- The tilting block of a robot's wrist. It carries the tool's reducer and encloses a pair of mitre gears.
- Datum: where the tilt axis (z) and tool axis (x) cross; mm.
- Tilts ±135° between cheeks at z = ±50, with a wall at x = −130. Round the tilt reducer, a fixed boss of Ø104 on the cheek comes in to z = +32.
- Tilt reducer: output Ø62, face z = +28, eight M4 threads on Ø46. Its fixed case, Ø74, ends at z = +30.5.
- Opposite: a bearing carrier with a Ø56 spigot, flange face z = −36, four M5 screws on Ø66.
- Tool reducer: seat x = 86, body Ø64 reaching back to x = 57.5, its Ø32 input coupling with screws to x = 43.5; twelve M3 screws on Ø74.
- The gears, Ø32, have their common apex at the datum and run in grease, which must be refillable.
- Tilt torque: 107 N m peak.
- Zero of the tilt: a Ø4 pin, put through the cheek on the +z side at x = 69, y = 0, must enter a reamed hole in the block.
- 200 a year.

Bores on two crossing axes must meet within hundredths for the gears to run well, so the block is machined from solid 6061-T6. It starts as a Ø96 turned bar along the tool axis, which passes the cheeks with 2 mm to spare. Behind x = 54 it is milled flat on both sides.

One flat lies at z = +30, half a millimetre short of the reducer's fixed case. A 2 mm deep recess in it takes the turning output. The other flat, at z = −36, seats the bearing carrier. The Ø56 bore there is both the carrier's pilot and the gear room.

That bore ends in a 10 mm floor. Eight M4 screws pass through it from inside; at 6.5 kN each they hold 8 × 6,500 × 0.12 × 0.023 = 144 N m, above the peak.

The back is rounded to a 48 mm radius, and has an M10 thread for grease.

The model, in CadQuery:

```python
"""Wrist body."""

import math
import cadquery as cq

TAP_DRILL = {3: 2.5, 5: 4.2}
OUTPUT_5 = 28
ZERO_5 = (69, 0)
BODY_D, BODY_NEAR, BODY_FAR, BODY_STEP, SEAT_6 = 96, -36, 30, 54, 86
SMALL_ZERO_PIN = 4
MITRE_PLUG = (-BODY_D / 2 - 0.2, 0, 0)  # for the grease of the mitre gears

# corners (x, radius) of the turned section
WRIST_BODY = [
    (-BODY_D / 2 - 1, 0),
    (-BODY_D / 2 - 1, BODY_D / 2),
    (SEAT_6 - 0.5, BODY_D / 2),
    (SEAT_6, BODY_D / 2 - 0.5),
    (SEAT_6, 32.5),
    (SEAT_6 - 0.5, 32),
    (BODY_STEP + 3, 32),
    (BODY_STEP + 3, 22),
    (36, 22),
    (36, 17.5),
    (15, 17.5),
    (15, 0),
]

body = cq.Workplane("XY").polyline(WRIST_BODY).close().revolve(360, (0, 0), (1, 0))

# flats
for z in (BODY_NEAR, BODY_FAR):
    flat = (
        cq.Workplane("XY", origin=((BODY_STEP - 75) / 2, 0, z))
        .rect(BODY_STEP + 75, 150)
        .extrude(math.copysign(20, z))
    )
    body = body.cut(flat)

# round back
body = body.intersect(
    cq.Workplane("XY", origin=(50, 0, 0))
    .slot2D(100 + BODY_D + 0.4, BODY_D + 0.4)
    .extrude(50, both=True)
)

# pilot of reducer 5
body = body.cut(
    cq.Workplane("XZ")
    .polyline([(0, OUTPUT_5), (31, OUTPUT_5), (31, BODY_FAR - 0.3), (31.3, BODY_FAR), (0, BODY_FAR)])
    .close()
    .revolve(360, (0, 0), (0, 1))
)

# gear room and pilot of the cartridge
body = body.cut(
    cq.Workplane("XZ")
    .polyline([(0, BODY_NEAR), (28.5, BODY_NEAR), (28, BODY_NEAR + 0.5), (28, 18), (0, 18)])
    .close()
    .revolve(360, (0, 0), (0, 1))
)

# bolts of output 5, with their heads in the gear room
output_5_bolts = cq.Workplane("XY", origin=(0, 0, 18)).polarArray(23, 22.5, 360, 8)
body = body.cut(output_5_bolts.circle(4.5 / 2).extrude(OUTPUT_5 - 18))
output_5_heads = cq.Workplane("XY", origin=(0, 0, 18)).polarArray(23, 22.5, 360, 8)
body = body.cut(output_5_heads.circle(8 / 2).extrude(4.2))

# tapped holes of the cartridge: M5, 12 deep
for d, depth in ((5, 12), (TAP_DRILL[5], 14.4)):
    body = body.cut(
        cq.Workplane("XY", origin=(0, 0, BODY_NEAR))
        .polarArray(33, 45, 360, 4)
        .circle(d / 2)
        .extrude(depth)
    )

# tapped holes of flange 6: M3, 10.5 deep
for d, depth in ((3, 10.5), (TAP_DRILL[3], 12)):
    body = body.cut(
        cq.Workplane("YZ", origin=(SEAT_6, 0, 0))
        .polarArray(37, 0, 360, 12)
        .circle(d / 2)
        .extrude(-depth)
    )

# zero pin
body = body.cut(
    cq.Workplane("XY", origin=(*ZERO_5, BODY_D / 2 - 5))
    .circle(SMALL_ZERO_PIN / 2)
    .extrude(6)
)

# grease plug: M10, tapped through
body = body.cut(cq.Workplane("YZ", origin=MITRE_PLUG).circle(10 / 2).extrude(21))

result = body
```
